A mower's cutting unit rolls about a lengthwise pin and pitches about a cross axis through it; this plate limits both movements. Two are used, one ahead of the unit's crossbar and one behind, each fixed to the 40 mm sleeve that turns on the pin. From the pin's axis, the crossbar's underside lies 53 mm down, and two pivot blocks on the sleeve reach 13 mm down. A 12 mm stop pin, which doesn't roll, has its axis 36 mm below and ends 6 mm inside the rear plate: it must stop the roll at 10° each way. The crossbar strikes the plates' flat sides at 4° of pitch. Worst load: the unit's 640 N resting on one end, 350 mm from the pin. Yearly need: 600, outdoors.

One flat piece does both jobs: its face stops the pitch, and a notch in its lower edge stops the roll. I use 8 mm S235, laser cut, because it is welded to the sleeve and the notch's width is all that needs care.

The stop pin moves 36 × sin 10° = 6.25 mm sideways, so the notch is 2 × 6.25 + 12 = 24.5 mm wide. Its roof lies 1.5 mm above the pin, so only the sides touch.

The plate is 80 mm wide and runs from 13 to 53 mm below the axis: up to the pivot blocks, and down to the crossbar's underside, because the tilted bar strikes with its lower edge, about 50 mm down. A 40 mm arc fits the sleeve for welding.

At worst the pin pushes with 640 × 350 / 36 = 6.2 kN. The leg beside the notch is 27.7 mm wide, which gives 28 MPa in shear. Bending is worse: held by the sleeve alone, the leg hangs on the 16 mm between the notch's corner and the end of the weld, and the pin pushes 15 mm below the middle of that section. That gives 6.2 kN × 15 mm / (8 × 16² / 6) = about 270 MPa, over the 235 MPa at which S235 yields. So the rear plate must also be welded along its top edge to the pivot blocks, which lie right on it; the leg then bends over its full width, at 6.2 kN × 7.5 mm / (8 × 27.7² / 6) = 45 MPa level with the notch's roof. Both plates have the notch, though only the rear one uses it; that keeps them one piece.

CAD program (CadQuery, mm):

```python
"""Roll cheek."""

import math
import cadquery as cq

ROLL_Z = 413
ROLL_RANGE = 10
ROLL_STOP_DROP = 36
ROLL_STOP_D = 12
SLEEVE_D = 40
TRUNNION_H = 26
CHEEK_X = 40
REEL_Z = 236
CROSSBAR_AT = (-7, 139)
CROSSBAR = 30
END_T = 8


def make_roll_cheek():
    low, swing = REEL_Z + CROSSBAR_AT[1] - CROSSBAR / 2 - ROLL_Z, ROLL_STOP_DROP * math.sin(math.radians(ROLL_RANGE))
    cheek = (
        cq.Workplane("XY")
        .center(0, (low - TRUNNION_H / 2) / 2)
        .rect(2 * CHEEK_X, -TRUNNION_H / 2 - low)
        .extrude(END_T)
        .edges("|Z")
        .fillet(2)
    )
    sleeve = cq.Workplane("XY").circle(SLEEVE_D / 2).extrude(END_T)
    notch = (
        cq.Workplane("XY")
        .center(0, low)
        .rect(2 * swing + ROLL_STOP_D, 2 * (1.5 - low - ROLL_STOP_DROP) + ROLL_STOP_D)
        .extrude(END_T)
        .edges("|Z")
        .fillet(2)
    )  # meets the roll stop
    return cheek.cut(sleeve).cut(notch)


result = make_roll_cheek()
```
